- Under a 57 g quadcopter sits a box with a video board, two cameras and an antenna. Design its housing, on which the craft also stands.
- Datum in mm: craft's centre; X right, Y forward, Z up.
- Craft's underside: Z -17.5, Y -18.9 to 22.4, screws at (±13.7, 21.2). Lugs 3.1 square at (±12.5, -11.3) reach down to Z -22.5; the left one takes a screw.
- Nose camera: housing 18.5 wide, 12.2 high, tilts about X at Y 33.3, Z -20.5, from level to 70 degrees down. Its bearings are 3.8 across, and it has seats 4.6 across for 3 x 1 O-rings at X ±6.8. Stop tabs reach X ±10.9, at radius 2.3 to 4. Its flex cable, 8 wide at X 0.8, enters the box from the front at Z -18.9.
- Downward camera: 8 x 8, barrel 6.3, at (0, 3.1).
- Board: 24.6 x 27.2 x 0.8, underside Z -20.5, 1.6 holes at (10.5, -6.4) and (-10.5, 12); gives off about 1.1 W. Four posts on the craft's underside reach down to its top and hold it there.
- Antenna: 2.8 x 23, at X -9.6, Y -16.5 to 6.5, Z -23.5. Its whip, 0.8 thick, leaves at the rear and bends up.
- 200,000 a year, preferably without side cores.

The craft needs three points to stand on, and the box already has two bulges: the antenna's half-round housing on the left and the ring round the lower lens. I make both 3.35 mm proud and add a stud of the same height at the right rear. The level nose camera then clears the floor by 0.25 mm.

A fork at the front carries two round cheeks with 3.6 mm pins pointing inward. Each pin has a groove, 3 mm across at its bottom, for its O-ring. Pockets in the cheeks end the travel of the camera's tabs. The mould's parting can step down to the pins' axis, so they draw without side cores.

I use injection-moulded ABS with 1 mm walls. The floor behind the sunk panel is thickened inward by the panel's 0.4 mm, so the wall stays even.

Four posts carry the board, two of them with pegs through its holes. Four slots in the floor and two openings of 4.4 x 3.5 mm in the rear wall pass cooling air.

CAD program (CadQuery, mm):

```python
"""Belly cover."""

import math
import cadquery as cq

WALL = 1.0
RIB = 1.0
DRAFT = 0.6  # degrees
PLAY = 0.2  # a side, between mouldings that slide
CLEAR_D = 1.6
WELL_D = 3.1
SEAT = 1.1  # plastic under a screw's head
BAY_Z = -17.5
BAY_REAR = -18.9
BELLY_Z, BELLY_HALF, BELLY_FRONT = -23.5, 14, 23
FRONT_SCREW, FRONT_WELL_D = (13.7, 21.2), 4.6
REAR_LUG, LUG_W = (12.5, -11.3), 3.1
PANEL_X, PANEL_Y, PANEL_DEPTH = (-7.1, 9.6), (-18, 6.6), 0.4
PANEL_RIBS, PANEL_RIB_W = (-6.3, -2, 0, 2, 6.3), 0.6
VENTS, VENT = ((-4.2, -8), (4.2, -8), (8.2, -8), (8.2, 1.1)), (5.1, 1.4)
REAR_VENT_X, REAR_VENT = 4.7, (4.4, 3.5)  # wide, high: air enters with the nose flex and leaves here
LENS_Y, LENS_PAD, LENS_PAD_H, LENS_RING_D, LENS_HOLE_D = 3.1, 10.8, 0.6, 10, 6.8
CAMERA_TAPE = (7, 7, 0.5, 1)  # width, length, thickness, corner: keeps the board's heat off the downward camera
MARK_Y = 12.9
HUMP_X, HUMP_R, HUMP_FRONT = -10.6, 3.4, 10.3  # the antenna's housing
HUMP_OVALS, HUMP_WINDOW_Y = (-6.7, 0.1), 4.8
STAND_H, STUD_D = HUMP_R - 0.05, 1.3  # the craft stands level on antenna housing, lens ring and stud
FORK_X, FORK_BLEND = (9.5, 13), 0.8
FORK_HOLE_Y, FORK_HOLE_D = 27.8, 0.9  # in the right prong only
TILT_Y, TILT_Z, TILT_RANGE = 33.3, (BAY_Z + BELLY_Z) / 2, 70
CHEEK_R, CHEEK_X, CHEEK_TIP = 4.35, 12.7, 14.2
PIN_D, PIN_END, RING_X = 3.6, 5.4, 6.8
RING_BORE = 3
RING_CORD = 1
STOP_R, STOP_T, STOP_X = (2.3, 4), 2, 10.9
MODULE_W = 8
MODULE_H = 2.1
FLEX_X = 0.8
FLEX_W = 8
FLEX_T = 0.15
BOARD_T = 0.8
VIDEO_Z = -20.5
VIDEO_PEGS, VIDEO_RESTS = ((10.5, -6.4), (-10.5, 12)), ((10.5, 12), (-10.5, -6.4))
ANTENNA_X, ANTENNA_Y, ANTENNA_D = -9.6, (-16.5, 6.5), 2.8
VIDEO_TOP = VIDEO_Z + BOARD_T
BELLY_FLEX_Z = VIDEO_Z - CAMERA_TAPE[2]


def slope(height, draft=DRAFT):
    return abs(height) * math.tan(math.radians(draft))


def both(x, y):
    return (x, y), (-x, y)


def post(d, root, tip, *places, draft=DRAFT):
    """A round along Z at each place: diameter d at its tip, wider at its root by the draft."""
    height = abs(root - tip)
    start, up = cq.Vector(0, 0, tip), cq.Vector(0, 0, math.copysign(1, root - tip))
    if draft:
        solid = cq.Solid.makeCone(d / 2, d / 2 + slope(height, draft), height, start, up)
    else:
        solid = cq.Solid.makeCylinder(d / 2, height, start, up)
    return cq.Workplane("XY").pushPoints(places).eachpoint(lambda loc: solid.moved(loc))


def slab(xs, ys, root, tip, corner=0, draft=DRAFT):
    """A block along Z: it spans xs and ys at its tip, with round corners, and is larger at its root by the draft."""

    def outline(z, more):
        sketch = cq.Sketch().rect(abs(xs[1] - xs[0]) + 2 * more, abs(ys[1] - ys[0]) + 2 * more)
        if corner:
            sketch = sketch.vertices().fillet(corner + more).reset()
        return sketch.moved(cq.Location(cq.Vector(sum(xs) / 2, sum(ys) / 2, z)))

    return (
        cq.Workplane("XY")
        .placeSketch(outline(root, slope(root - tip, draft)), outline(tip, 0))
        .loft(ruled=True)
    )


def span(width, middle=0):
    return middle - width / 2, middle + width / 2


def cheek():
    """The right cheek with its pivot pin and the pin's groove for the friction ring, about the tilt axis."""
    groove = span(RING_CORD + 0.2, RING_X)
    pin = [
        (PIN_END, 0),
        (PIN_END + 0.05, PIN_D / 2 - 0.3),
        (PIN_END + 0.35, PIN_D / 2),
        (groove[0], PIN_D / 2),
        (groove[0], RING_BORE / 2),
        (groove[1], RING_BORE / 2),
        (groove[1], PIN_D / 2),
        (FORK_X[0] - 0.1, PIN_D / 2),
        (FORK_X[0] - 0.05, CHEEK_R),
        (CHEEK_X, CHEEK_R),
    ]
    return (
        cq.Workplane("XY")
        .polyline(pin)
        .radiusArc((CHEEK_TIP - 0.1, 1.9), 6)
        .lineTo(CHEEK_TIP, 0)
        .close()
        .revolve(360, (0, 0, 0), (1, 0, 0))
    )


def hump(radius, rear):
    """The antenna's half-round housing, or its trough."""
    nose = HUMP_FRONT - HUMP_R
    return (
        cq.Workplane("XY")
        .moveTo(0, nose + radius)
        .lineTo(0, rear)
        .lineTo(radius, rear + 0.05)
        .lineTo(radius, nose)
        .radiusArc((0, nose + radius), -radius)
        .close()
        .revolve(180, (0, 0, 0), (0, 1, 0))
        .translate((HUMP_X, 0, BELLY_Z))
    )


def belly_cover_outside():
    below, lug_x = BELLY_Z - HUMP_R - 1, -REAR_LUG[0]
    cover = slab(span(2 * BELLY_HALF), (BAY_REAR, BELLY_FRONT), BAY_Z, BELLY_Z, corner=0.4, draft=1)
    cover = cover.union(post(FRONT_WELL_D, BAY_Z, BELLY_Z - 0.15, *both(*FRONT_SCREW)))
    for hand in (1, -1):
        cover = cover.union(slab([hand * x for x in FORK_X], (BELLY_FRONT - 2, TILT_Y), BAY_Z, BELLY_Z, draft=0))
    cover = (
        cover.edges()
        .filter(lambda e: abs(e.Center().y - BELLY_FRONT) < 0.2 and abs(abs(e.Center().x) - FORK_X[0]) < 1e-4)
        .fillet(FORK_BLEND)
    )
    cover = cover.union(cheek().mirror("YZ", union=True).translate((0, TILT_Y, TILT_Z)))

    # ribbed panel, lens ring, stud and round mark
    belly = cq.Workplane("XY", origin=(0, 0, BELLY_Z))
    ribs = belly.pushPoints([(x, 0) for x in PANEL_RIBS]).rect(PANEL_RIB_W, 40).extrude(PANEL_DEPTH)
    panel = (
        cq.Workplane("XY", origin=(sum(PANEL_X) / 2, sum(PANEL_Y) / 2, BELLY_Z))
        .rect(PANEL_X[1] - PANEL_X[0], PANEL_Y[1] - PANEL_Y[0])
        .extrude(PANEL_DEPTH)
        .cut(ribs)
    )
    cover = (
        cover.cut(panel)
        .union(slab(span(LENS_PAD), span(LENS_PAD, LENS_Y), BELLY_Z + PANEL_DEPTH, BELLY_Z - LENS_PAD_H, corner=0.5))
        .union(post(LENS_RING_D, BELLY_Z, BELLY_Z - STAND_H, (0, LENS_Y), draft=5))
        .faces("<Z")
        .edges()
        .fillet(0.4)
    )
    cover = (
        cover.union(post(STUD_D, BELLY_Z, BELLY_Z - STAND_H, REAR_LUG, draft=7))
        .cut(post(LENS_HOLE_D, below, BELLY_Z + 1.5, (0, LENS_Y)))
        .cut(cq.Workplane("XY", origin=(0, 0, BELLY_Z)).pushPoints(VENTS).slot2D(*VENT, 90).extrude(2))
        .cut(cq.Workplane("XY", origin=(0, MARK_Y, BELLY_Z)).circle(1.15).circle(0.5).extrude(0.2))
    )

    # antenna housing with its ovals, window, screw notch and the whip's way out
    ovals = (
        cq.Workplane("XY", origin=(0, 0, below))
        .pushPoints([(HUMP_X + 0.8, y) for y in HUMP_OVALS])
        .slot2D(3.4, 1.3, 90)
        .extrude(HUMP_R)
        .cut(hump(HUMP_R - 0.25, BAY_REAR))
    )
    cover = (
        cover.union(hump(STAND_H, BAY_REAR + 0.02))
        .cut(ovals)
        .cut(slab((-15, HUMP_X - 0.1), span(3.3, HUMP_WINDOW_Y), below, BELLY_Z - 0.3, corner=0.9))
        .cut(slab((-16, lug_x + WELL_D / 2 + 0.5), span(WELL_D, REAR_LUG[1]), below, BELLY_Z, corner=1.3))
        .cut(slab((HUMP_X - 1.5, ANTENNA_X + 0.6), (BAY_REAR - 1, BAY_REAR + 2.2), below, BAY_Z, corner=0.4))
    )

    return (
        cover.cut(post(FORK_HOLE_D, BELLY_Z, BELLY_Z + WALL, (sum(FORK_X) / 2, FORK_HOLE_Y)))
        .cut(post(CLEAR_D - 0.1, BELLY_Z, BELLY_Z + WALL, both(*REAR_LUG)[1]))
        .cut(post(WELL_D - 0.2, below, BAY_Z - SEAT, *both(*FRONT_SCREW), draft=0.5))
        .cut(post(CLEAR_D, BAY_Z - SEAT, BAY_Z, *both(*FRONT_SCREW)))
    )


def stop_pocket():
    """The room in the right cheek in which the camera's tab swings, about the tilt axis"""
    end = cq.Location(cq.Vector(0, 0, 0), cq.Vector(0, 0, 1), 90 - TILT_RANGE)
    tab = [(end * cq.Location(cq.Vector(x, -STOP_T, 0))).toTuple()[0][:2] for x in (0, 5)]
    start, depth, hub = (FORK_X[0] - 0.2, 0, 0), STOP_X + 2 * PLAY - FORK_X[0], STOP_R[0] - PLAY
    return (
        cq.Workplane("YZ", origin=start)
        .polyline([(0, 0), *tab, (5, 5), (0, 5)])
        .close()
        .extrude(depth)
        .cut(cq.Workplane("YZ", origin=start).circle(hub).extrude(depth))
        .cut(cq.Workplane("YZ", origin=start).center(hub / 2, -1).rect(hub, 2).extrude(depth))
    )


def antenna_bed():
    """The groove along the trough's inner side in which the sleeve passes the screw"""
    width = ANTENNA_D + 0.1
    return (
        cq.Workplane("XZ", origin=(ANTENNA_X, ANTENNA_Y[0] - 0.1, BELLY_Z))
        .moveTo(-width / 2, 2 * WALL)
        .lineTo(-width / 2, 0)
        .threePointArc((0, -width / 2), (width / 2, 0))
        .lineTo(width / 2, 2 * WALL)
        .close()
        .extrude(ANTENNA_Y[0] - ANTENNA_Y[1] - 0.2)
    )


def belly_cover_room():
    floor = BELLY_Z + WALL
    trough = HUMP_R - WALL - 0.05
    room = (
        slab(span(2 * (BELLY_HALF - WALL)), (BAY_REAR + WALL, BELLY_FRONT - WALL), BAY_Z, floor, draft=1)
        # wall behind the panel
        .cut(slab((HUMP_X + HUMP_R - WALL, PANEL_X[1] + 0.7), (BAY_REAR, PANEL_Y[1] + 0.7), floor - 1, floor + PANEL_DEPTH))
        .union(slab(span(MODULE_W + 2 * PLAY), span(MODULE_W + 2 * PLAY, LENS_Y), VIDEO_Z, BELLY_FLEX_Z - FLEX_T - MODULE_H, corner=0.6))
        .union(hump(trough, BAY_REAR + WALL))
        .union(slab(span(2 * trough, HUMP_X), (BAY_REAR + WALL + 0.05, HUMP_FRONT - HUMP_R), floor + 0.5, BELLY_Z, draft=0))
        .union(post(2 * trough, floor + 0.5, BELLY_Z, (HUMP_X, HUMP_FRONT - HUMP_R), draft=0))
        # wall round the screw notch
        .cut(slab((-16, WELL_D / 2 + WALL - REAR_LUG[0]), span(WELL_D + 2 * WALL, REAR_LUG[1]), BELLY_Z - HUMP_R, floor))
        # with that wall, it cradles the antenna's sleeve
        .cut(slab((-16, ANTENNA_X), span(RIB, 0), BELLY_Z - HUMP_R, floor))
        .union(antenna_bed())
    )
    for x, y in both(REAR_VENT_X, BAY_REAR + WALL / 2):
        room = room.union(slab(span(REAR_VENT[0], x), span(2 * WALL, y), BAY_Z, BAY_Z - REAR_VENT[1], draft=5))
    room = room.cut(post(FRONT_WELL_D + 0.1, floor - 1, BAY_Z, *both(*FRONT_SCREW)))
    for x, y in both(*REAR_LUG):
        room = room.union(slab(span(LUG_W + 1.2, x + math.copysign(0.4, x)), span(LUG_W + 2 * PLAY, y), BAY_Z, floor))
    rests = VIDEO_RESTS[0], (HUMP_X + HUMP_R + 0.6, VIDEO_RESTS[1][1])
    room = (
        room.cut(post(2.6, floor - 0.5, VIDEO_Z, *VIDEO_PEGS, *rests))
        .cut(post(1.4, VIDEO_Z, VIDEO_TOP - 0.1, *VIDEO_PEGS))
        # way of the nose flex
        .union(slab(span(FLEX_W + 1, FLEX_X), (BELLY_FRONT - 2, BELLY_FRONT + 0.5), BAY_Z, VIDEO_TOP - 1))
    )
    for hand in (1, -1):
        prong = (hand * (FORK_X[0] + WALL), hand * (FORK_X[1] - WALL))
        room = room.union(slab(prong, (BELLY_FRONT + 1.3, TILT_Y - WALL - 0.1), TILT_Z + CHEEK_R + 1, floor))
    return room.union(stop_pocket().mirror("YZ", union=True).translate((0, TILT_Y, TILT_Z)))


result = belly_cover_outside().cut(belly_cover_room())
```
